When a drone flies with one camera, its spare camera port needs a cover that keeps water off the electric contacts and comes off by hand. Measured down from the plane where a camera would seat, the port has a round spigot of 22 mm with two lugs, 25.2 mm across, between 2 and 4.5 mm; the contacts end at 5.5 mm. A foam ring, 22 to 29 mm in diameter, seals on whatever is fitted. A sprung locking pin, 3 mm thick, sticks 1.6 mm below the plane at 15.3 mm from the centre. Two sprung balls, 14.5 mm from the centre and 120° and 300° round from the pin, anticlockwise seen from above, press down on whatever is fitted with up to 14 N each; left free, they stand about 0.5 mm below the plane. The cover mustn't shake off in flight or stiffen too much at -20 °C. One goes on each aircraft, 20,000 a year.

Rubber lets the cover snap over the lugs, so it needs no turning and no moving parts. EPDM stays flexible at -20 °C and stands up to sun and rain.

A lip 2 mm thick closes round the spigot at 21.9 mm, a slight squeeze, and hooks behind the lugs by about 1.6 mm. Its top face, out to 29 mm, is the land for the foam ring. Below the lip the inside widens to 25.3 mm for the lugs, then runs down to 14 mm, well clear of the contacts. The floor is 2 mm thick and the side wall just under 2 mm.

The cover is 16 mm tall, which leaves something to grip. A notch 3.4 mm wide and 2 mm deep in the rim takes the locking pin, which would otherwise hold the lip off its seal. The rim also has a notch at each of the two balls, 3 mm wide, 1 mm deep and cut in to 13.2 mm from the centre. On a plain rim the balls would bear on its very edge, between the lugs, and could push the lip down by up to 0.5 mm, off the foam ring, which stands only 0.2 mm below the plane. The foam still seals inside the notches, on a land 2.2 mm wide. The part is pressed in a closed mould and stripped off its core.

The model, in build123d:

```python
"""Port cap."""

from math import radians, sin, tan
from build123d import *

DRAFT = 1
ADD = Mode.ADD
CUT = Mode.SUBTRACT
ASIDE = Mode.PRIVATE
CENTRE = [(0, 0)]


def rect(x0, x1, y0, y1):
    return [(x0, y0), (x1, y0), (x1, y1), (x0, y1)]


def slope(degrees):
    return tan(radians(degrees))


def turning(points):
    return 1 if sum(a[0] * b[1] - b[0] * a[1] for a, b in zip(points, [*points[1:], points[0]])) > 0 else -1


def inset(points, by):
    """A polygon with each side moved inward."""
    moved, by = [], by * turning(points)
    for k, p in enumerate(points):
        a, b = (Vector(p) - Vector(points[k - 1])).normalized(), (Vector(points[(k + 1) % len(points)]) - Vector(p)).normalized()
        mitre = (a + b) * (by / (1 + a.dot(b)))
        moved.append((p[0] - mitre.Y, p[1] + mitre.X))
    return moved


def rounded(points, r=0, z=0):
    """The lines and arcs of a polygon with its corners rounded by r (one radius, or one for each corner)."""
    order = turning(points)
    corners, radii = [Vector(*p, z) for p in points][::order], (r if isinstance(r, list) else [r] * len(points))[::order]
    turns = []
    for k, (p, radius) in enumerate(zip(corners, radii)):
        a, b = (corners[k - 1] - p).normalized(), (corners[(k + 1) % len(corners)] - p).normalized()
        half = radians(a.get_angle(b)) / 2
        turns.append([p + a * (radius / tan(half)), p + (a + b).normalized() * (radius / sin(half) - radius), p + b * (radius / tan(half))] if radius else [p])
    edges = []
    for turn, following in zip(turns, [*turns[1:], turns[0]]):
        edges += [Edge.make_three_point_arc(*turn)] if len(turn) > 1 else []
        edges.append(Edge.make_line(turn[-1], following[0]))
    return edges


def outline(points, r=0, z=0):
    return Face(Wire(rounded(points, r, z)))


def feature(solids, mode):
    if mode != ASIDE:
        add(solids, mode=mode)
    return solids


def pad(points, z0, z1, r=0, draft=DRAFT, on=Plane.XY, mode=ADD):
    """Extrudes a rounded polygon from z0 to z1; it narrows on the way by the draft."""
    if not draft:
        return feature(on.location * extrude(outline(points, r, z0), amount=z1 - z0, dir=(0, 0, 1), mode=ASIDE).solid(), mode)
    by = abs(z1 - z0) * slope(draft)
    convex = [turning([points[k - 1], p, points[(k + 1) % len(points)]]) * turning(points) for k, p in enumerate(points)]
    return feature(on.location * ruled([rounded(points, r, z0), rounded(inset(points, by), [max(r - by * c, 0.2) if r else 0 for c in convex], z1)]), mode)


def ruled(sketches):
    """A ruled loft, edge to edge, whose flat sides are true planes."""
    sides = [Shell.make_loft([Wire([a]), Wire([b])], ruled=True).face() for low, high in zip(sketches, sketches[1:]) for a, b in zip(low, high)]
    faces = [Face(f.outer_wire()) if f.geom_type != GeomType.PLANE and f.is_planar else f for f in sides]
    return Solid(Shell([Face(Wire(sketches[0])), *faces, Face(Wire(sketches[-1]))])).fix()


def spin(profile, spots=CENTRE, r=0, on=Plane.XY, mode=ADD, arc=360):
    """Revolves a (radius, height) profile about each spot."""
    solid = revolve(Plane.XZ * outline(profile, r), Axis.Z, arc, mode=ASIDE).solid()
    return feature([on.location * Pos(x, y) * Rot(0, 0, -arc / 2) * solid for x, y in spots], mode)


SPIGOT_D = 22
LUG_D = 25.2
LIP_T = 2
LOCK_AT = (15.3, 0)
BALL_TURNS = (120, 300)  # headings of the port's two sprung balls, 14.5 from the centre


def lock_notch(top):
    pad(rect(LOCK_AT[0] - 1.8, 20, -1.7, 1.7), top + 0.1, top - 2, 1, 2, mode=CUT)


with BuildPart() as part:
    spin([(0, -16), (13, -16), (14.2, -15), (14.5, 0), (SPIGOT_D / 2 - 0.05, 0), (SPIGOT_D / 2 - 0.05, -LIP_T), (LUG_D / 2 + 0.05, -LIP_T), (LUG_D / 2 + 0.05, -5), (12.2, -14), (0, -14)])
    lock_notch(0)
    for turn in BALL_TURNS:  # clears the balls, which would push the lip off the foam ring
        pad(rect(13.2, 20, -1.5, 1.5), 0.1, -1, 1, 2, Plane(Rot(0, 0, turn)), CUT)

result = part.part
```
